At the bottom of a 50 L spray tank is a spout, and two hoses are fixed to a small plate over its end. I need the part that holds the plate on. A farmer must be able to take it off by hand to clean the strainer, and the hoses must not twist.

Datum is the spout's end face, with z away from the tank. The spout has an M36 x 1.5 outside thread from z -3 to -15, then a collar of 42 mm diameter. The strainer's rubber flange, 2 mm thick and 34 mm across, lies on the end face and should be pressed to 1.6 mm. On it lies the plate, 33.9 mm across, with its outer face at z 4.1. Two hose tails, 11 mm thick, stand on it 9 mm either side of centre.

The liquid is pesticide or fertiliser, at under 0.1 bar. 10,000 a year.

Since the hoses can't turn, the plate must stay still while something round it turns: a union nut. Its 3 mm roof has a 30 mm opening. The hose tails reach 14.5 mm from the centre, so they pass through, and the roof still overlaps the plate's edge by about 2 mm.

Pressure is low and the liquids are harsh, so polypropylene suits it. The cap is moulded, then bored and tapped M36 × 1.5, which spares the mould an unscrewing core.

The roof's inner face is at z 4.1, where the plate's outer face belongs when the rubber is pressed to 1.6 mm. The skirt reaches down to z -14 and so stops 1 mm short of the spout's collar; the nut tightens on the seal and not on the collar. Eight ribs, 18 mm long, give wet fingers a grip.

CAD program (build123d, mm):

```python
"""Outlet cap. A union nut: it frees the tail plate and the strainer with the hoses on."""

import math
from build123d import *

CUT = Mode.SUBTRACT
UP = (0, 0, 1)
DRAFT = 1
PITCH = {3: 0.5, 4: 0.7, 5: 0.8, 6: 1, 8: 1.25, 10: 1, 14: 1.5, 16: 1.5, 25: 1.5, 36: 1.5, 115: 4}


def sin(a): return math.sin(math.radians(a))


def tan(a): return math.tan(math.radians(a))


SEAL_GAP = 1.6


def XY(z=0): return Plane.XY.offset(z)


def outline(points, r=0):
    """A face through corners (x, y) or (x, y, radius)."""
    spots, path = [Vector(p[0], p[1]) for p in points], []
    for k, p in enumerate(spots):
        radius = points[k][2] if len(points[k]) > 2 else r
        a, b = (spots[k - 1] - p).normalized(), (spots[(k + 1) % len(spots)] - p).normalized()
        half = a.get_angle(b) / 2
        path.append([p + a * radius / tan(half), p + (a + b).normalized() * (radius / sin(half) - radius), p + b * radius / tan(half)] if radius else [p])
    edges = [Edge.make_three_point_arc(*c) for c in path if len(c) == 3]
    edges += [Edge.make_line(a[-1], b[0]) for a, b in zip(path, path[1:] + path[:1]) if (a[-1] - b[0]).length > 1e-6]
    face = Face(Wire(edges))
    return face if face.normal_at().Z > 0 else -face


def corners(w, h, r=0, at=(0, 0)):
    return [(at[0] + a * w / 2, at[1] + b * h / 2, r) for a, b in ((-1, -1), (1, -1), (1, 1), (-1, 1))]


def oblong(w, h, r=0, at=(0, 0)):
    return outline(corners(w, h, r, at))


def prism(face, plane, height, draft=0, edge=0):
    """The face drawn out from a plane, narrowing by its draft; edge rounds the far end."""
    with BuildPart() as body:
        extrude(face if height > 0 else face.mirror(Plane.XZ), abs(height), dir=UP, taper=draft)
        if edge:
            fillet(body.faces().sort_by(Axis.Z)[-1].edges(), edge)
    return Location(plane) * Rot(0 if height > 0 else 180, 0, 0) * body.part.solid()


def spindle(profile, plane=Plane.XY):
    """A profile (radius, height) turned about the plane's normal."""
    return Location(plane) * Solid.revolve(Plane.XZ * outline(profile), 360, Axis.Z)


def peg(plane, at, d, height, draft=0):
    return spindle([(0, 0), (d / 2, 0), (d / 2 - abs(height) * tan(draft), height), (0, height)], Location(plane) * Pos(*at))


def prisms(faces, *sizes, **more): return [prism(face, *sizes, **more) for face in (faces if isinstance(faces, list) else [faces])]


def pad(*sizes, **more): add(prisms(*sizes, **more))


def turned(profile, plane=Plane.XY, mode=Mode.ADD): add(spindle(profile, plane), mode=mode)


def holes(plane, spots, d, height, draft=0): add([peg(plane, at, d, height, draft) for at in spots], mode=CUT)


CENTRE = [(0, 0)]
SPOUT_THREAD = 36
OUTLET_BORE, OUTLET_TAP, CAP_SKIRT, OUTLET_ROOF = SPOUT_THREAD - PITCH[SPOUT_THREAD], 13.5, 14, SEAL_GAP + 2.5
machined = True

r = OUTLET_BORE / 2
with BuildPart() as cap:
    turned([(15, OUTLET_ROOF), (r - 0.3, OUTLET_ROOF), (r - 0.1, -CAP_SKIRT), (r + 3.6, -CAP_SKIRT), (r + 3.4, OUTLET_ROOF + 3, 2), (15, OUTLET_ROOF + 3)])
    pad([Rot(0, 0, a) * oblong(6, 3, 0.6, (r + 4, 0)) for a in range(0, 360, 45)], XY(-CAP_SKIRT), 18, DRAFT)
    if machined:
        holes(XY(OUTLET_ROOF), CENTRE, OUTLET_BORE, -20)
        holes(XY(-CAP_SKIRT), CENTRE, SPOUT_THREAD, OUTLET_TAP)

result = cap.part
```
